A drop-down door is held level by a folding pair of links on each side. Please design the link at the door's end. Datum: its pin in the door, with the door shut.

The door pin has a 4 mm journal. The second pin, the knee, lies 103 mm straight below; this link carries it, and the other link turns on it. The knee pin has a 3 mm shank to fix it by. Sideways there are 3 mm between the door's side flange and the other link. A fixed plate in the same plane begins 4.7 mm behind the line of the pins, and the inside of the door's front face lies 4.5 mm before it. The link pulls with 50 N when someone leans on the open door, and with perhaps 170 N if the door is let fall. It must pass current, to earth the door. 8,000 a year.

A flat link blanked from 2 mm DC01 steel and zinc-plated is enough, and it carries the earth current. It leaves 1 mm of the 3 mm gap as play, shared between its two sides.

The ends are round with a 4.1 mm radius, which keeps 0.6 mm from the fixed plate and 0.4 mm from the door's front face. At the door pin the bore is 4.2, so 2 mm of metal remains on each side. That is 8 mm² in all: in plain tension 50 N gives 6 MPa and 170 N about 21 MPa.

The knee pin must not turn in this link, so its end has a 3.1 hole for the shank, countersunk to 4.1 on the outer face. The shank is peened into that cone and ends flush. A raised head there would use up the small gap to the door's flange.

CAD program (OpenSCAD, mm):

```openscad
// Stay. Origin: its pin in the door, in its outer face; x runs down to the knee, and z outward to the door's side flange. The knee's pin is peened into its other end.

$fn = 96;

STAKE_SINK = [4.1, 90, 3.1]; // sink diameter, sink angle, hole diameter
HINGE_T = 2;
JOURNAL = 4;
EYE = JOURNAL / 2 + 0.1 + HINGE_T;
EYE_BORE = JOURNAL + 0.2;
STAY = 103;
eps = 0.01;

// Countersunk through hole, down from z = 0
module stake_hole() {
    sink_r = STAKE_SINK[0] / 2;
    hole_r = STAKE_SINK[2] / 2;
    slope = tan(STAKE_SINK[1] / 2);

    rotate_extrude()
        polygon([
            [0, -HINGE_T - eps],
            [hole_r, -HINGE_T - eps],
            [hole_r, -(sink_r - hole_r) / slope],
            [sink_r + eps * slope, eps],
            [0, eps]
        ]);
}

module stay() {
    difference() {
        translate([0, 0, -HINGE_T])
            linear_extrude(HINGE_T)
                difference() {
                    hull()
                        for (x = [0, STAY])
                            translate([x, 0])
                                circle(r = EYE);
                    circle(d = EYE_BORE);
                }
        translate([STAY, 0, 0])
            stake_hole();
    }
}

stay();
```
